A breaker hangs in a welded yoke from both ends of an actuator's shaft. Ten screws clamp each yoke cheek to the shaft's end, but their clearance holes don't centre it. Something must.

From the cheek's outer face inward, on the shaft's axis:

- the cheek, 15 mm thick, bored to 44 mm;
- a shim, 2 mm thick as drawn but picked thinner or thicker to suit the yoke as welded, with a hole of 44.5 mm;
- the shaft's end, with a recess of 44.1 mm diameter, 10 mm deep.

The part goes in from outside once the yoke is in place, and must stay in the cheek under constant hammering. Nothing may stand out beyond the cheek. If the screws slip, it has to carry 5 kN across the axis. There are two per machine, so 200 a year.

One plain sleeve through all three pieces does the job. At 44.04 mm it presses into the cheek and still slides into the shaft's recess with 0.06 mm of play, so the cheek grips it and the shaft is centred. It clears the shim's hole, which lets the shim be changed for another.

It is 25 mm long, as much as cheek and recess without the shim. A sleeve as long as the whole stack, 15 + 2 + 10 = 27 mm, ends flush with the cheek only if the shim is a full 2 mm; with a shim of 1 mm it meets the recess's floor and stands 1 mm out. Pressed in flush, the shorter one reaches 8 mm into the shaft past a 2 mm shim, and the 2 mm left behind it take up a thinner shim and give a puller its grip.

The bore is 32 mm. The ring that remains has 719 mm² of section, so 5 kN shears it at only 7 MPa. Chamfers of 0.8 mm on all edges start it into cheek and recess. It is turned from hollow bar in 42CrMo4, hard enough not to be battered where the shaft bears on it.

The model, in FreeCAD:

```python
"""Centring bush."""

import FreeCAD as App
import Part
from FreeCAD import Vector

WRIST_PILOT, WRIST_PILOT_IN = 44, 10  # a bush centres each cheek
YOKE_CHEEK_T = 15


def sleeve_profile(d, bore, z0, z1, c=0.8):
    """A tube with all four edges chamfered."""
    r, b = d / 2, bore / 2
    return [(b + c, z0), (r - c, z0), (r, z0 + c), (r, z1 - c), (r - c, z1), (b + c, z1), (b, z1 - c), (b, z0 + c)]


# The shims are picked to suit the yoke as welded, so the length leaves them out: the bush goes in flush with any of them
profile = sleeve_profile(WRIST_PILOT + 0.04, 32, -YOKE_CHEEK_T - WRIST_PILOT_IN, 0)

points = [Vector(x, 0, z) for x, z in profile]
face = Part.Face(Part.makePolygon([*points, points[0]]))
result = face.revolve(Vector(0, 0, 0), Vector(0, 0, 1), 360)
Part.show(result)
```
